- Chassis of a coin-sized desk robot; 100 a year, no money for moulds.
- Datum: floor under the centre; x forward, y left, z up, in mm.
- Two motors, Ø4 × 8, lie along y at z 3.2. One is at x 3.4, outer end y −5.8; the other at x −3.4, outer end y 5.8. Two 0.5 leads rise from each inner end.
- Two M1 axle screws at z 3.35: x −3.4 on the right, x 3.4 on the left. Their spacers bear at y ±5.5; the tips reach |y| 3.05.
- A battery, 10.1 × 12 × 4.05 with its protection circuit, lies above the motors on 0.1 thick tape, stands 2.2 out of the left side and leaves leftward. It needs 0.3 beside it and 0.4 above.
- Circuit boards, 11 wide, close the top (underside z 10.8) and ends (inner faces x ±6.1). The end boards are glued on, down to z 3.8 in front and z 0.8 behind, and the top board rests on their upper edges. Soldered pins inside both upper corners reach down to z 9.6: in front from y −4.6 to 0.8, behind from y 1.7 to 4.6. Three more in front, from y 1.7 to 4.6, reach down to z 10.3.
- 20 N presses on the top.
- It leans 1.4° and must clear 0.3 high paper edges.

With no mould to pay for, I print this in PLA, lying on its right side, and drill the bores and pilots afterwards in a jig.

The motors go into 4.05 mm bores from opposite sides. Each can stops where the drill's point begins, 7.7 mm deep. Opposite each bore, a 0.8 mm pilot lets the M1 screw form its own thread, and the tip ends 0.85 mm from the motor.

The battery's floor is at z 6.2, which leaves 0.97 mm over the bores. The bay is 10.8 mm wide between 0.6 mm walls and open to the top and left. A 1.2 mm arch at the right end stops the battery and sets the top board's height. It also prints flat on the bed. The 20 N goes down through the end boards: the arch, 0.6 mm thick over an 8.4 mm opening, would see about 290 MPa if it took the load alone, and PLA bears about 50. Even all 20 N on the front board's 40 mm² of glue makes only 0.5 MPa.

The end walls drop to z 8.4 under the soldered pins. Slots just beyond the motors' inner ends and a notch at the front left let the leads up. The belly is at z 0.7, so its lowest corner keeps 0.5 mm when the robot leans.

The model, in FreeCAD:

```python
"""Body."""

import math
import FreeCAD as App
import Part
from FreeCAD import Vector

WHEELBASE = 6.8
TYRE_D = 6.4  # AS568-005 O-ring, stretched on its seat; its tread is lightly flattened for grip before it is fitted
AXLE_X = WHEELBASE / 2
AXLE_Z = TYRE_D / 2
DRIVEN = [(AXLE_X, -1), (-AXLE_X, 1)]  # front right, rear left
FREE_LIFT = 0.15
FREE_Z = AXLE_Z + FREE_LIFT
MOTOR_L = 8.0
MOTOR_PROUD = 0.3  # the can stands out of the side wall
BODY_L, BODY_W = 12.0, 11.0
BELLY_Z, ROOF_Z = 0.7, 10.8
WALL = 0.6
BAY_FLOOR_Z = 6.2
ARCH_W = 1.2  # the arch over the bay's right end; behind it the top board is the bay's lid
RELIEF_X, RELIEF_Z = 4.8, 9.4  # the arch's top corners are cut back
RELIEF_END = 0.4  # wall that closes the front relief on the right
SHOULDER_Z, BAY_FILLET = RELIEF_Z - WALL, 0.4
WALL_TOP_Z = SHOULDER_Z - BAY_FILLET  # the end walls stop under the angle pins and their solder
WALL_LEAD_IN = 0.2  # for the upright boards
BORE_D = 4.05
BORE_LEAD_IN = 0.15
PILOT_D, PILOT_MOUTH = 0.8, 1.1  # the M1 screw forms its own thread, whose grip locks it
DRILL_POINT = 118
LEAD_SLOT_X, LEAD_SLOT_Z = 1.9, 4.5
LEAD_NOTCH_W, LEAD_NOTCH_Z = 1.6, 5.0  # takes the left pair past the cell
BORE_DEPTH = MOTOR_L - MOTOR_PROUD
POINT_DEPTH = BORE_D / 2 / math.tan(math.radians(DRILL_POINT / 2))
MOTOR_Y = BODY_W / 2 + MOTOR_PROUD
TAIL_Y = MOTOR_L - MOTOR_Y
PITCH = 1.27
ROW = [(k - 3.5) * PITCH for k in range(8)]
REAR_PINS = ROW[5:]


def axle_plane(x, side, y, z=AXLE_Z):
    """Square to the axle at x and z, y out from the middle on that side (1 left, -1 right), and facing out."""
    return App.Placement(Vector(x, side * y, z), App.Rotation(Vector(1, 0, 0), -90 * side))


half, bay, neck = BODY_L / 2, BODY_L / 2 - WALL, RELIEF_X - WALL
body = Part.makeBox(BODY_L, BODY_W, ROOF_Z - BELLY_Z, Vector(-half, -BODY_W / 2, BELLY_Z))

# opening under the arch, whose shoulders stop the cell
opening = Part.makeBox(2 * bay, BODY_W, SHOULDER_Z - BAY_FLOOR_Z, Vector(-bay, -BODY_W / 2, BAY_FLOOR_Z))
opening = opening.fuse(
    Part.makeBox(2 * neck, BODY_W, ROOF_Z - WALL - BAY_FLOOR_Z, Vector(-neck, -BODY_W / 2, BAY_FLOOR_Z))
).removeSplitter()
corners = [e for e in opening.Edges
           if e.BoundBox.YLength > BODY_W / 2 and e.CenterOfMass.z > BAY_FLOOR_Z + WALL]
body = body.cut(opening.makeFillet(BAY_FILLET, corners))

# cell bay, open upward and to the left, between two low walls
profile = [(bay, BAY_FLOOR_Z), (bay, WALL_TOP_Z), (half - WALL_LEAD_IN, WALL_TOP_Z), (half, WALL_TOP_Z - WALL_LEAD_IN), (half, ROOF_Z), (-half, ROOF_Z),
           (-half, RELIEF_Z - WALL_LEAD_IN), (WALL_LEAD_IN - half, RELIEF_Z), (-bay, RELIEF_Z), (-bay, BAY_FLOOR_Z)]
points = [Vector(x, ARCH_W - BODY_W / 2, z) for x, z in profile]
cell_bay = Part.Face(Part.makePolygon(points + points[:1])).extrude(Vector(0, BODY_W - ARCH_W, 0))
body = body.cut(cell_bay)

# the rear wall braces the arch, and drops only under its header
body = body.cut(Part.makeBox(WALL, BODY_W, ROOF_Z - WALL_TOP_Z, Vector(-half, REAR_PINS[0] - PITCH, WALL_TOP_Z)))

# reliefs in the arch: the rear one runs through, the front one clears the first angle pin and stops at the right wall
for corner in (Vector(-half, -BODY_W / 2, RELIEF_Z), Vector(RELIEF_X, RELIEF_END - BODY_W / 2, WALL_TOP_Z)):
    body = body.cut(Part.makeBox(half - RELIEF_X, BODY_W, ROOF_Z - WALL_TOP_Z, corner))
body = body.removeSplitter()
roof_end = [e for e in body.Edges
            if e.CenterOfMass.z > ROOF_Z - 0.01 and e.CenterOfMass.x > half - 0.01]
body = body.makeChamfer(WALL_LEAD_IN, roof_end)

down = Vector(0, 0, -1)
for x, side in DRIVEN:
    # motor bore: the can stops where the drill's point begins
    bore = Part.makeCylinder(BORE_D / 2, BORE_DEPTH, Vector(0, 0, 0), down).multiFuse([
        Part.makeCone(BORE_D / 2 + BORE_LEAD_IN, BORE_D / 2, BORE_LEAD_IN, Vector(0, 0, 0), down),
        Part.makeCone(BORE_D / 2, 0, POINT_DEPTH, Vector(0, 0, -BORE_DEPTH), down),
    ])
    body = body.cut(bore.transformed(axle_plane(x, side, BODY_W / 2).toMatrix()))
    # pilot of the free wheel's screw, opposite the bore
    pilot = Part.makeCylinder(PILOT_D / 2, BODY_W - BORE_DEPTH, Vector(0, 0, 0), down).fuse(
        Part.makeCone(PILOT_MOUTH / 2, PILOT_D / 2, (PILOT_MOUTH - PILOT_D) / 2, Vector(0, 0, 0), down)
    )
    body = body.cut(pilot.transformed(axle_plane(x, -side, BODY_W / 2, FREE_Z).toMatrix()))
    # slot that brings the leads up from the motor's tail
    slot_l, slot_w = bay - LEAD_SLOT_X, BODY_W / 2 - TAIL_Y
    slot_x = -side * (LEAD_SLOT_X + bay) / 2
    slot_y = -side * (TAIL_Y + BODY_W / 2) / 2
    body = body.cut(Part.makeBox(slot_l, slot_w, BAY_FLOOR_Z - LEAD_SLOT_Z,
                                 Vector(slot_x - slot_l / 2, slot_y - slot_w / 2, LEAD_SLOT_Z)))

# notch in the front wall's left end, behind the front board
body = body.cut(Part.makeBox(WALL, LEAD_NOTCH_W, WALL_TOP_Z - LEAD_NOTCH_Z,
                             Vector(bay, BODY_W / 2 - LEAD_NOTCH_W, LEAD_NOTCH_Z)))

result = body.removeSplitter()
Part.show(result)
```
